This is the fixed core of a drone's outrunner motor: it carries the stator and both bearings, and bolts to the arm's pod. Yearly need: 1,800.

Heights are from the pod's deck, z = 0.
- Deck: four 3.4 mm holes on a 25 mm circle.
- Bearings: 4 × 9 × 4 mm, at z = 0 to 4 and 16 to 20. The shaft and its retainer push the lower one up and the upper one down.
- Stator: 16 mm bore, resting at z = 10, 8 mm high; its coils start at z = 8.
- Spinning magnet ring: 58.5 mm outside, lower edge at z = 7.
- Three phase wires, 2.6 mm thick, leave the deck side by side 36.5 mm from the axis, in the direction midway between two of its screw holes, and must reach the coils from below.

Thrust is 30 N upward, torque 0.75 N m at peak, speed 6,000 rpm. The coils need cooling air, and rain gets in.

Everything here is round about one axis, so I turn it from 6061-T6 and mill only the windows and screw holes. It is anodised against rain, with masking for the fits.

Each bearing is pressed into an 8.994 mm seat, against a shoulder that faces the load: the lower ring is pushed up against its shoulder, the upper one down. The 15.94 mm stem slides into the stator, which is bonded on and rests on a step at z = 10.

The foot is 40 mm across, with four M3 threads through 6 mm of metal. Peak torque puts only 0.75 / (4 × 0.0125) = 15 N on each screw.

Beyond the foot a dish reaches 56 mm, just under the magnet ring. Its underside climbs from 2.5 to 5 mm above the deck, so the phase wires pass beneath. Four curved windows, 10 mm wide, let in air, and the wires come up through one.

The part in build123d (millimetres):

```python
"""Motor base."""

import math
from build123d import *

FIT = 0.06                                    # comes off the shaft of a sliding fit
LEAD_IN = 0.5
MOTOR_PCD = 25
FOOT_D, DISH_D, DISH_H = 40, 56, 6
DISH_WINDOWS, DISH_WINDOW_W, DISH_WINDOW_HALF = 4, 10, 20        # on the foot's rim; degrees to each side
STEM_D, STEM_SEAT, STEM_TOP = 16, 10, 20
BEARING_W = 4
BEARING_SEAT = 8.994


def swung(x, y, angle):
    a = math.radians(angle)
    return x * math.cos(a) - y * math.sin(a), x * math.sin(a) + y * math.cos(a)


def half_section(*points):
    """The (radius, z) outline of a turned piece."""
    with BuildSketch(Plane.XZ) as section:
        with BuildLine():
            Polyline(*points, close=True)
        make_face()
    return section.sketch


def discs(plane, d, *spots):
    with BuildSketch(plane) as sketch:
        with Locations(*(spots or [(0, 0)])):
            Circle(d / 2)
    return sketch.sketch


MOTOR_HOLES = [swung(MOTOR_PCD / 2, 0, 45 + 90 * k) for k in range(4)]

stem, seat, c = (STEM_D - FIT) / 2, BEARING_SEAT / 2, 0.3
with BuildPart() as base:
    revolve(half_section((seat + c, 0), (FOOT_D / 2, 0), (FOOT_D / 2, 2.5), (DISH_D / 2, DISH_H - 1), (DISH_D / 2, DISH_H),
                         (stem + 1.5, DISH_H), (stem + 1.5, STEM_SEAT), (stem, STEM_SEAT), (stem, STEM_TOP - LEAD_IN),
                         (stem - LEAD_IN, STEM_TOP), (seat + c, STEM_TOP), (seat, STEM_TOP - c), (seat, STEM_TOP - BEARING_W), (seat - 0.5, STEM_TOP - BEARING_W),
                         (seat - 0.5, BEARING_W), (seat, BEARING_W), (seat, c)), Axis.Z)
    with BuildSketch():                    # cooling windows; the phase wires come up through one
        for angle in range(0, 360, 360 // DISH_WINDOWS):
            SlotArc(Edge.make_circle(FOOT_D / 2, start_angle=angle - DISH_WINDOW_HALF, end_angle=angle + DISH_WINDOW_HALF), DISH_WINDOW_W)
    extrude(amount=DISH_H, mode=Mode.SUBTRACT)
    extrude(discs(Plane.XY, 3, *MOTOR_HOLES), DISH_H, mode=Mode.SUBTRACT)

result = base.part
```
